Both wing tips of a small survey aircraft hang down as thin plastic blades. When a wing drops on landing, the blade's end slides over mown grass and needs a replaceable sole.

Datum: rear corner of the blade's end, on its flat inner face; x forward along the end, z outboard.

- The end is 126 mm long and up to 7 mm thick, all of it outboard of the inner face. It is straight to x = 111, then curves up with a radius of 19 mm.
- The end is painted nylon, with openings that the sole must close.
- The blade breaks off its wing at about 28 N, so the sole sees no more than that along the ground.
- One design should serve left and right.
- 40 a year.

One shape for both sides means a strip that is symmetrical about its own centre line. It is laser-cut from 1.5 mm ABS and bent hot over a form, so a spare costs little more than its sheet.

The strip is 10 mm wide and centred 3 mm outboard of the blade's inner face. It therefore stands out 2 mm on the inner side and at least 1 mm on the outer along its full-width part, and the sheet wears before the blade does. It covers the openings in the end.

The sole is flat for 111 mm. Ahead of that it turns up through 45° on a 20 mm radius at mid-thickness, which follows the blade's curve with 0.1 mm left for glue. The toe rides over grass where a square end would catch and break the blade off. The strip narrows toward both ends, to about 6 mm at the toe. Glue alone holds it over its whole length.

CAD program (CadQuery, mm):

```python
"""Tip shoe. Bonded under a tip's end. It slides if the wing drops by more than 6.5 degrees, or 4 in a firm touchdown.

Here x runs aft, with 0 at the blade's rear corner, so the toe lies at negative x. z runs up from the sole's ground face,
and y = 0 is the strip's centre line, 3 outboard of the blade's inner face."""

import math
import cadquery as cq

SHOE = 1.5
TIP_SHOE_WIDTH, TIP_SHOE_X, TIP_SHOE_TOE = 10, -111, (20, 45, 1.5)  # the shoe under each tip: its width, where its toe starts, and that toe


def shoe(middle, heel, widths):
    """A strip that is bent hot along its middle line, with half widths (x, y)."""
    strip = (
        cq.Workplane(cq.Plane(origin=(heel, 0, SHOE / 2), xDir=(0, 1, 0), normal=(-1, 0, 0)))
        .rect(2 * max(y for _, y in widths) + 2, SHOE)
        .sweep(middle)
    )
    outline = (
        cq.Workplane("XY")
        .polyline([(x, -y) for x, y in widths] + widths[::-1])
        .close()
        .extrude(50, both=True)
    )
    return strip.intersect(outline)


def ski(start, heel, width, toe):
    """A shoe whose flat sole lies on z = 0 from start to heel, with a toe that is turned up ahead of it."""
    radius, angle, end = toe
    a = math.radians(angle)
    bend = (start - radius * math.sin(a), SHOE / 2 + radius * (1 - math.cos(a)))
    tip_x = bend[0] - end * math.cos(a)
    middle = (
        cq.Workplane("XZ")
        .moveTo(heel, SHOE / 2)
        .lineTo(start, SHOE / 2)
        .tangentArcPoint(bend, relative=False)
        .lineTo(tip_x, bend[1] + end * math.sin(a))
    )
    widths = [(tip_x - 1, 0.3 * width), (start + 2, width / 2), (heel - 8, width / 2), (heel + 1, 0.35 * width)]
    return middle, heel, widths


def tip_shoe():
    return ski(TIP_SHOE_X, 0, TIP_SHOE_WIDTH, TIP_SHOE_TOE)


result = shoe(*tip_shoe())
```
